Forty-eight a year are needed of the front edge of a drone's inner wing panel, 327 mm long between the root fairing and the panel joint, where it meets rain, handling knocks and an air load under 10 N. In section, with distances aft of the nominal leading edge and up from the wing's flat underside, a 1 mm lower skin starts at 10.1 mm aft, the outer face of a 1 mm upper skin starts at 10 mm aft and 15 mm up and rises at 30 degrees, and the ribs' front ends stand at 14 mm aft. Both skins must finish flush with it, and nothing may reach ahead of the nominal edge.

The edge joins two skins and the rib ends, and it takes the knocks, so it is solid: a spruce strip moulded to section and sawn to 327 mm. Every cut-off length is the same, so one strip serves both wings.

Carried on, the flat underside and the 30 degree slope would meet in a feather edge 16 mm ahead of the nominal line. A 6 mm nose radius cuts that back to 0.4 mm behind the line and leaves wood thick enough not to splinter.

Each skin lies in a rebate about 4 mm wide. The lower one is 1 mm deep and the upper one 1.1 mm, which allows for a glue line, so the surfaces run through without a step. Behind the rebates the back is flat and 15 mm high, and the ribs butt against it.

The model, in CadQuery:

```python
"""Inner leading edge."""

from math import cos, radians, sin, tan
import cadquery as cq


def sind(angle):
    return sin(radians(angle))


def cosd(angle):
    return cos(radians(angle))


def tand(angle):
    return tan(radians(angle))


SKIN = 1  # sheeting
GLUE = 0.1
ROOT_X, SEAM_X = 102, 429
NOSE_R = 6
SKIN_START, NOSE_SLOPE = (10, 15), 30  # where the upper skin leaves the leading edge
LE_BACK = 14
INNER_SPAN = SEAM_X - ROOT_X


def nose_section():
    """The moulded leading edge: a round nose, rebated for both skins."""
    u, h = SKIN_START
    sunk = SKIN + GLUE
    rebate_x, rebate_y = u + sunk * sind(NOSE_SLOPE), h - sunk * cosd(NOSE_SLOPE)
    # centre of the nose radius, tangent to the base and the upper slope
    nose_x = u - h / tand(NOSE_SLOPE) + NOSE_R / tand(NOSE_SLOPE / 2)
    return (
        cq.Workplane("YZ")
        .moveTo(nose_x, 0)
        .lineTo(u, 0)
        .lineTo(u, SKIN)
        .lineTo(LE_BACK, SKIN)
        .lineTo(LE_BACK, rebate_y + (LE_BACK - rebate_x) * tand(NOSE_SLOPE))
        .lineTo(rebate_x, rebate_y)
        .lineTo(u, h)
        .lineTo(nose_x - NOSE_R * sind(NOSE_SLOPE), NOSE_R + NOSE_R * cosd(NOSE_SLOPE))
        .threePointArc(
            (nose_x - NOSE_R * cosd(NOSE_SLOPE / 2), NOSE_R - NOSE_R * sind(NOSE_SLOPE / 2)),
            (nose_x, 0),
        )
        .close()
    )


result = nose_section().extrude(INNER_SPAN / 2, both=True)
```
